The steering leg of a small electric outboard turns in two equal plain bearings, one above the other.

- Leg: ground stainless tube, 41.95 mm across.
- Each bearing is pressed into a 48 mm bore in an aluminium block, one from above and one from below. The shallower block is 30 mm deep.
- A gear wheel on the leg runs 4 mm above the upper block and rests on the bearing there, with about 15 kg of drive under it. A 73 mm collar runs 4.5 mm below the lower block and limits lift.
- Side load: 2.0 kN at full thrust and 2.4 kN when the drive hits a stone.
- Motion: ±35° at 20°/s, all day, with splashes of salt water and no greasing.
- 40 a year.

Slow swings, water and no grease point to a plastic bush on ground stainless steel. Acetal slides dry and hardly swells, and at 40 a year it is turned from bar.

The sleeve is 29 mm long, which just stays inside the 30 mm block. The worst load then spreads to 2,400 / (42 × 29) = 2.0 MPa, modest for acetal at this speed.

Its outside is 48.04 mm, a light press in the 48 mm bore. The inside is turned to 42.15 mm, 0.2 mm over the leg, because the press closes it a little and the leg must still turn freely.

A flange, 58 mm across and 4 mm thick, makes it a thrust bearing as well. On top it carries the gear wheel and the weight of the drive. Below it faces the collar, with 0.5 mm of float. Small chamfers lead the sleeve into its block and the leg into the lower bearing. The leg comes from below, so it meets the upper bearing at the plain end of the sleeve; there the taper on the leg's own end, 0.25 mm deep and 2 mm long, leads it in.

The model, in build123d:

```python
"""Leg bush."""

from build123d import *

LEG_D = 42
BUSH_D, BUSH_L, BUSH_FLANGE = 48, 30, 4


def outline(*corners, plane=Plane.XY):
    """A polygon; a third number rounds that corner."""
    with BuildSketch(plane) as sketch:
        Polygon(*[c[:2] for c in corners], align=None)
        for u, v, radius in (c for c in corners if len(c) > 2):
            fillet(sketch.vertices().sort_by_distance((u, v, 0))[0], radius)
    return sketch.sketch


def half_section(*corners):
    """Radius and height of a round piece, ready to revolve about z."""
    return outline(*corners, plane=Plane.XZ)


bore = LEG_D + 0.15
d = BUSH_D
length = BUSH_L - 1
flange_d = 58
flange = BUSH_FLANGE

r, inner = d / 2 + 0.02, bore / 2
with BuildPart() as bush:
    revolve(half_section((inner + 0.5, flange), (flange_d / 2, flange), (flange_d / 2, 0), (r, 0), (r, 0.5 - length), (r - 0.5, -length), (inner, -length), (inner, flange - 0.5)))

result = bush.part
```
